- Datum for this upper housing half of a geared drive: output axis, z = 0 at the seam.
- Base: edge x −24.5 to 34, y −17.5 to 42.8, with a lip 0.6 wide, 0.8 high. Sprung loops, openings 3.6 wide up to z 4, at (−14.3, 45.2), (20, 45.2), (−25.5, 11.5), (−10.5, −18.5), (20.3, −18.5), (35, 25.3); 2.6 wide at (42.7, 14.6), (42.7, −8.6).
- Output journal 12 mm, z 2.8 to 7.3, on a 13.2 mm collar.
- Gear pins, 2 mm, up to z 4.6, at (−14.5, 19.25), (−14.08, 8.41).
- Motor 24.2 mm high, axis y 29, z 0, x −4.5 to 26; bushes 6.15 mm at the front (−x) and 10 mm at the rear; 2 mm shaft to x −22.7.
- Carrier: rests at z 7, roofs at 12, at (−39, 38.7), (−39.3, −12.5); 4.54 mm post at (40.2, 38.7), with a rest at z 7 and two catches at 12.
- Sector: hub, radius 7.5, above z 7.3; dish and teeth, radius up to 25.8, above z 14.
- Sector lug, radius 12.5 to 14.5, above z 7.8: stop its flanks at ±95°, 67 N.
- Plug enters from x 51, y 3; its latch needs a window 3 mm along x and 6 mm along y at (47.7, 4).
- −40 to +85 °C; 600,000 a year.

This half carries the top bearings and passes the drive's whole reaction to the carrier. It is moulded in PBT-GF30 with 1.5 mm walls, which keeps its shape when hot.

A low deck at z 7 leaves room for the sector. A round hump rises only over the motor and worm, and a second covers the bosses of the two gear pins. The output journal runs in a 12.2 mm bore, 4 mm long. The pins press into hexagonal holes with countersunk mouths, so both find their way as the cover comes down.

Three ears, 10.8 mm across and 5 mm thick, fill the height between the carrier's rests and its roofs or catches. Their webs are 1.6 mm thick with 1.1 mm ribs, which stiffen them without a thick section. Two curved stops rise 4.5 mm from the deck and overlap the lug by 3.7 mm.

Eight barbs catch the base's loops. Their 15° top faces turn the loops' spring into a pull on the seam.

CAD program (CadQuery, mm):

```python
"""Cover. The output axis is at x = y = 0; z = 0 lies 17 mm below the seam."""

import cadquery as cq
import math

DRAFT = 0.7  # on walls
WIDE_PLAY = 0.2
SLIP = 0.15
CRUSH = 0.04  # by which ribs, seats and latches press on what they hold
RAMP = 15  # slope of the latches' holding faces, which draws them tight
WALL = 1.5
LEFT, RIGHT, FRONT, CORNER_R, EDGE_R = -24.5, 34, -17.5, 6, 0.8
SEAM = 17
DECK = 24
HUMP_Y, HUMP_R = 29, 13.8
BACK = HUMP_Y + HUMP_R
CROSS_X, CROSS_Z, CROSS_R, CROSS_ANGLE = -14.8, 22.5, 7, 5
LIP_W, LIP_H = 0.6, 0.8  # dust lip
EAR_A, EAR_B, EAR_C = (-39, 38.7), (-39.3, -12.5), (40.2, 38.7)
EAR_R, EAR_HOLE, EAR_TOP, WEB_TOP, RIB_TOP, EAR_RIB = 5.4, 4.5, 29, 25.6, 27.5, 1.1
EAR_WEBS = [[(-39, 43.6), (-39.3, 32.6), (-23, 21.3), (-20.5, 38), (-20.5, 43.6)],
            [(-39, -6.4), (-37, -17.3), (-19, -12.9), (-20.5, 6.2)],
            [(28.7, 44.2), (28.7, 35), (33, 31), (40, 33.6), (39, 44.2)]]
WEB_STEP_X, WEB_STEP = -24, 0.5
EAR_RIBS = [((-37, 43), (-20.6, 43)), ((-21.2, 43.4), (-21.2, 36)), ((-35, 36.8), (-23, 32.3)), ((-38.7, 33), (-23, 22.1)),
            ((-38.4, -6.8), (-20, 5.7)), ((-35, -11), (-19, -3.8)), ((-36.5, -16.5), (-18.5, -12.1)),
            ((28.8, 43.6), (39, 43.6)), ((29.4, 44), (29.4, 36))]
CLIPS = [((-14.3, 45.2), 90), ((20, 45.2), 90), ((-25.5, 11.5), 180),
         ((-10.5, -18.5), 270), ((20.3, -18.5), 270), ((35, 25.3), 0)]
LEDGE_W, LEDGE_TOP, GUIDE_W, GUIDE_H = 10.6, 23.5, 1.1, 1.4
LOOP_FOOT = 11.5
BARB_Z = 21
SHELL_LOOP, SOCKET_LOOP = (7.4, 1.1, 3.2, 0.6), (5.2, 1.1, 2.2, 0.5)  # width and thickness of a loop, width and reach of its barb
SOCKET_Y, SOCKET_END, SOCKET_W, SOCKET_TOP, SOCKET_BOTTOM, FLANGE_W = 3, 51, 21.5, 20.5, 11.5, 28.5
CROWN_Y, CROWN_W, CROWN_TOP = 4, 13, 22.5
LATCH_X, LATCH_L, LATCH_W = 47.7, 3, 6  # window for the plug's latch
SOCKET_CLIPS = [((42.7, SOCKET_Y + side * 11.6), side * 90) for side in (1, -1)]
DIMPLE_AT, DIMPLE_R, PANEL_AT, PANEL_L, PANEL_W = (19.5, 12), 4.5, (25, -10.5), 6, 3.2
PIP_D, PIP_H = 1.8, 0.3
MOTOR_X = -4.5
MOTOR_D = 24.2
MOTOR_L = 30.5
SHAFT_D = 2
FRONT_BUSH_D = 6.15
REAR_BUSH_D = 10
SADDLE_T = 1.7
TAG_Y = 8
TAG_W = 2
TIP_SADDLE_X = -21.5
FINE, MEDIUM, COARSE = 0.4, 0.7, 0.8
WORM_WHEEL_TEETH, PINION_1_TEETH, MIDDLE_TEETH, PINION_2_TEETH, OUTPUT_TEETH = 35, 8, 23, 8, 33
WORM_D = 5.5
AXLE_D, AXLE_L, AXLE_Z, AXLE_BOSS_D = 2, 20, 1.6, 4.6
GEAR_TOP = 18.6
END_PLAY = 0.2
COLLAR_TOP = 19.8
JOURNAL_D = 12
REACH_1, REACH_2 = MEDIUM * (PINION_1_TEETH + MIDDLE_TEETH) / 2, COARSE * (PINION_2_TEETH + OUTPUT_TEETH) / 2
WORM_WHEEL_AT = (-14.5, HUMP_Y - (WORM_D + FINE * WORM_WHEEL_TEETH) / 2)
SPAN = math.hypot(*WORM_WHEEL_AT)
MIDDLE_ANGLE = (math.atan2(WORM_WHEEL_AT[1], WORM_WHEEL_AT[0])
                + math.acos((SPAN**2 + REACH_2**2 - REACH_1**2) / (2 * SPAN * REACH_2)))
MIDDLE_AT = (REACH_2 * math.cos(MIDDLE_ANGLE), REACH_2 * math.sin(MIDDLE_ANGLE))
LUG_R = (12.5, 14.5)
STOP_ANGLE = 95
STOP_ARC = 38
STOP_TOP = 28.5
ROOF_TOP = 31.3


def outline(corners):
    """A face through the corners."""
    return cq.Sketch().polygon([*corners, corners[0]])


def oblong(x0, x1, y0, y1):
    return outline([(x0, y0), (x1, y0), (x1, y1), (x0, y1)])


def strip(width, x0, x1, y=SOCKET_Y):
    """A rectangle along x, centred on y."""
    return oblong(x0, x1, y - width / 2, y + width / 2)


def disc(d, *points):
    """A disc at each point, or at the origin."""
    return cq.Sketch().push(points or [(0, 0)]).circle(d / 2)


def prism(face, z0, z1, angle=DRAFT):
    """The face raised or sunk from z0 to z1, narrowing by the draft."""
    return cq.Workplane("XY", origin=(0, 0, z0)).placeSketch(face).extrude(z1 - z0, taper=angle)


def place(part, at, angle):
    """The part turned about z, then moved."""
    return part.rotate((0, 0, 0), (0, 0, 1), angle).translate((at[0], at[1], 0))


def rib(a, b, width, z0, top):
    """A drafted rib from a to b."""
    dx, dy = b[0] - a[0], b[1] - a[1]
    bar = prism(oblong(0, math.hypot(dx, dy), -width / 2, width / 2), z0, top)
    return place(bar, a, math.degrees(math.atan2(dy, dx)))


def barrel(r, x0, x1, y=HUMP_Y, z=SEAM):
    """A cylinder along x."""
    plane = cq.Plane(origin=(x0, y, z), xDir=(0, 0, -1), normal=(1, 0, 0))
    return cq.Workplane(plane).circle(r).extrude(x1 - x0)


def lean(height, angle=DRAFT):
    """How far a drafted face moves over this height."""
    return height * math.tan(math.radians(angle))


def shell_face(by, back):
    """The shells' outline at the seam, drawn in by this much, as far as back."""
    return oblong(LEFT + by, RIGHT - by, FRONT + by, back).vertices("<Y").fillet(CORNER_R - by)


def cover_form(by):
    """Deck, motor hump and cross hump, drawn in by this much."""
    hump = barrel(HUMP_R - by, LEFT - 1, RIGHT + 1).intersect(
        prism(oblong(LEFT + by, RIGHT - by, 0, BACK + 1), SEAM, ROOF_TOP))
    deck = prism(shell_face(by, HUMP_Y), SEAM, DECK - by)
    if not by:
        hump = hump.edges("not <Z").fillet(EDGE_R)
        deck = deck.faces(">Z").edges("not >Y").fillet(EDGE_R)
    cross = (
        barrel(CROSS_R - by, FRONT + 1.6 + by, HUMP_Y - 2, 0, CROSS_Z)
        .faces("<X").edges().fillet(3 - by)
        .intersect(cq.Workplane("XY", origin=(0, 0, CROSS_Z - 0.1)).box(80, 20, 10, centered=(True, True, False)))
    )
    return deck.union(hump).union(place(cross, (CROSS_X, 0), 90 + CROSS_ANGLE))


def saddles():
    # Two walls pinch the motor by its ends and bushes; a third steadies the shaft's tip, which bears on the shell's wall
    pinch = CRUSH + lean(ROOF_TOP - SEAM - MOTOR_D / 2 + EDGE_R)
    walls = [(MOTOR_X + pinch - SADDLE_T, 5.2, FRONT_BUSH_D - CRUSH), (MOTOR_X + MOTOR_L - pinch, TAG_Y - TAG_W / 2 - 0.4, REAR_BUSH_D - CRUSH),
             (TIP_SADDLE_X, 2.6, SHAFT_D + WIDE_PLAY)]
    return [
        prism(oblong(x, x + SADDLE_T, HUMP_Y - half, HUMP_Y + half), ROOF_TOP, SEAM).cut(barrel(d / 2, x - 1, x + 3))
        for x, half, d in walls
    ]


def axle_seats(points, z0, z1):
    # A hexagonal hole grips the axle on six flats, which yield where a round bore would split
    across_corners = (AXLE_D - CRUSH / 2) / math.cos(math.pi / 6)
    return (
        cq.Workplane("XY", origin=(0, 0, z0)).pushPoints(points)
        .polygon(6, across_corners).extrude(z1 - z0)
    )


def lip(clear=0):
    outer, inner = WALL - LIP_W - clear, WALL + clear
    top = SEAM + LIP_H + clear
    return (
        prism(shell_face(outer, BACK - outer), SEAM, top, 0)
        .cut(prism(shell_face(inner, BACK - inner), SEAM, top, 0))
        .cut(prism(strip(SOCKET_W - 2 * clear, 0, SOCKET_END), SEAM, top, 0))
    )


def cover_room():
    # The inside of the cover, less its bosses and saddles
    room = (
        cover_form(WALL)
        .union(lip(SLIP))
        .union(prism(strip(SOCKET_W - 2 * WALL, RIGHT, SOCKET_END + 1), SEAM, SOCKET_TOP - WALL))
        .union(prism(strip(CROWN_W - 2 * WALL, RIGHT, SOCKET_END + 1, CROWN_Y), SEAM, CROWN_TOP - WALL))
    )
    for saddle in saddles():
        room = room.cut(saddle)
    axles = [WORM_WHEEL_AT, MIDDLE_AT]
    room = (
        room.cut(prism(disc(JOURNAL_D + 3.2), DECK, COLLAR_TOP + END_PLAY))
        .union(prism(disc(JOURNAL_D + WIDE_PLAY), COLLAR_TOP, DECK, 0))
        .cut(prism(disc(AXLE_BOSS_D, *axles), ROOF_TOP, GEAR_TOP + END_PLAY))
        .union(axle_seats(axles, GEAR_TOP, AXLE_Z + AXLE_L + END_PLAY))
        .union(prism(disc(AXLE_D + 1.6, *axles), GEAR_TOP, GEAR_TOP + 1, 45))
        .union(prism(disc(AXLE_D - 0.5, *axles), AXLE_Z + AXLE_L, CROSS_Z + CROSS_R - 2.7))
    )
    pocket = prism(oblong(-2.7, -1.3, -LEDGE_W / 2 + WALL, LEDGE_W / 2 - WALL), SEAM, LEDGE_TOP - WALL)
    for at, angle in CLIPS[:2]:
        room = room.union(place(pocket, at, angle))
    return room


def barb(size, back=0.5):
    """A barb with its lead-in below; its top slopes, so that the sprung loop draws the seam shut. x points outward."""
    _, _, width, reach = size
    high = BARB_Z + CRUSH + lean(lean(BARB_Z - LOOP_FOOT), RAMP)
    return (
        cq.Workplane("XZ")
        .polyline([(-back, SEAM), (0, SEAM), (reach, BARB_Z - 0.6), (reach, high - lean(reach, RAMP)), (0, high), (-back, high)])
        .close().extrude(width / 2, both=True)
    )


def ledge():
    """A shell clip's ledge with its two guides and its barb."""
    body = prism(oblong(-7, 0, -LEDGE_W / 2, LEDGE_W / 2), SEAM, LEDGE_TOP)
    for side in (1, -1):
        body = body.union(prism(strip(GUIDE_W, -1, GUIDE_H, side * (LEDGE_W - GUIDE_W) / 2), SEAM, LEDGE_TOP))
    return body.union(barb(SHELL_LOOP))


def flange(z):
    """The flange of the socket, from the seam to z, with notches for the two loops."""
    wide = lean(z - SEAM)  # the notches widen upward
    half = SOCKET_LOOP[0] / 2 + 0.6 + wide
    notch = prism(oblong(-2 - wide, 4 + wide, -half, half), z, SEAM)
    body = prism(strip(FLANGE_W, RIGHT - 1, SOCKET_END), SEAM, z)
    for at, angle in SOCKET_CLIPS:
        body = body.cut(place(notch, at, angle))
    return body


def latch_window():
    return prism(strip(LATCH_W, LATCH_X - LATCH_L / 2, LATCH_X + LATCH_L / 2, CROWN_Y), SOCKET_BOTTOM, CROWN_TOP, 0)


def stop(start):
    """A drafted part of a ring, from the start angle on."""
    far = 2 * LUG_R[1]
    angles = [math.radians(a) for a in (start, start + STOP_ARC)]
    wedge = outline([(0, 0), *[(far * math.cos(a), far * math.sin(a)) for a in angles]])
    return (
        prism(disc(2 * LUG_R[1]), DECK, STOP_TOP)
        .cut(prism(disc(2 * (LUG_R[0] + lean(STOP_TOP - DECK))), STOP_TOP, DECK))
        .intersect(prism(wedge, DECK, STOP_TOP))
    )


cover = cover_form(0)

# ears
for corners in EAR_WEBS:
    cover = cover.union(prism(outline(corners), DECK, WEB_TOP, 0))
    cover = cover.union(
        prism(outline(corners), DECK, SEAM)
        .intersect(prism(oblong(LEFT - 0.2, RIGHT + 0.2, FRONT, BACK + 3), DECK, SEAM)))
cover = cover.union(
    prism(outline(EAR_WEBS[1]), WEB_TOP, WEB_TOP + WEB_STEP, 0)
    .intersect(prism(oblong(WEB_STEP_X, 0, FRONT, BACK), WEB_TOP, WEB_TOP + WEB_STEP, 0)))
for a, b in EAR_RIBS:
    cover = cover.union(rib(a, b, EAR_RIB, WEB_TOP - 0.5, RIB_TOP))
cover = (
    cover.union(prism(disc(2 * EAR_R, EAR_A, EAR_B, EAR_C), DECK, EAR_TOP))
    .cut(prism(disc(EAR_HOLE + 2 * lean(EAR_TOP - DECK), EAR_A, EAR_B, EAR_C), EAR_TOP, DECK))
)
for at, angle in CLIPS:
    cover = cover.union(place(ledge(), at, angle))

# roof of the socket
cover = (
    cover.union(flange(SEAM + WALL))
    .union(prism(strip(SOCKET_W, RIGHT - 1, SOCKET_END), SEAM, SOCKET_TOP))
    .union(prism(strip(CROWN_W, RIGHT - 1, SOCKET_END, CROWN_Y), SEAM, CROWN_TOP))
)
for at, angle in SOCKET_CLIPS:
    cover = cover.union(place(barb(SOCKET_LOOP, back=2), at, angle))
cover = cover.cut(latch_window())

# round dimple with its pip, label panel, and the sector's stops
cover = (
    cover.cut(prism(disc(2 * DIMPLE_R, DIMPLE_AT), DECK, DECK - PIP_H, 0))
    .cut(cq.Workplane("XY", origin=(0, 0, DECK)).center(*PANEL_AT).rect(PANEL_L, PANEL_W).extrude(-PIP_H))
    .union(prism(disc(PIP_D, DIMPLE_AT), DECK - PIP_H, DECK, 0))
)
for start in (STOP_ANGLE, -STOP_ANGLE - STOP_ARC):
    cover = cover.union(stop(start))

result = cover.cut(cover_room())
```
